A mower's bumper is held by two stays of square tube, 30 x 30 mm with 2 mm walls. Each stay slides between two 4 mm brackets and is held by two M10 bolts, class 8.8, straight through tube and brackets. Fully tightened, a bolt pulls about 27 kN, which would fold the tube's walls inward. We need something inside the tube at each bolt to carry that force.

The brackets are only 0.5 mm further apart than the tube is high, so nothing may stand proud of it. The hole through the tube will be cut to suit your part. The stay is powder coated afterwards and lives in wet grass. Quantity: 1,600 a year.

A round sleeve through both walls lets the bolt clamp solid steel. It is 30 mm long, exactly the tube's height, with an 11 mm bore for the M10 bolt.

The outside diameter follows from the clamp force. At 16.9 mm the ring has 129 mm² of section, so 27 kN gives about 209 MPa, just under the 225 MPa of S235 bar over 16 mm thick. A 16 mm sleeve would see 255 MPa and yield. It goes through a 17 mm hole.

Nothing may stand proud, yet the sleeve has to be welded in. So both ends have a 1 mm outer chamfer, which the weld fills before it is dressed flush. S235 welds readily, which free-cutting bar doesn't. Turned from bar, drilled and parted.

The part in build123d (millimetres):

```python
"""Stay sleeve."""

from build123d import *

CLEAR = {3: 3.4, 4: 4.5, 5: 5.5, 6: 6.6, 8: 9, 10: 11, 12: 13.5, 20: 20.5}  # clearance holes
TUBE = 30
STAY_SLEEVE_D = 17
BASE = (Align.CENTER, Align.CENTER, Align.MIN)
hole = STAY_SLEEVE_D
bore = CLEAR[10]
length = TUBE

with BuildPart() as tube:
    Cylinder(hole / 2 - 0.05, length, align=BASE)
    chamfer(tube.edges().filter_by(GeomType.CIRCLE), 1)
    Hole(bore / 2)

result = tube.part
```
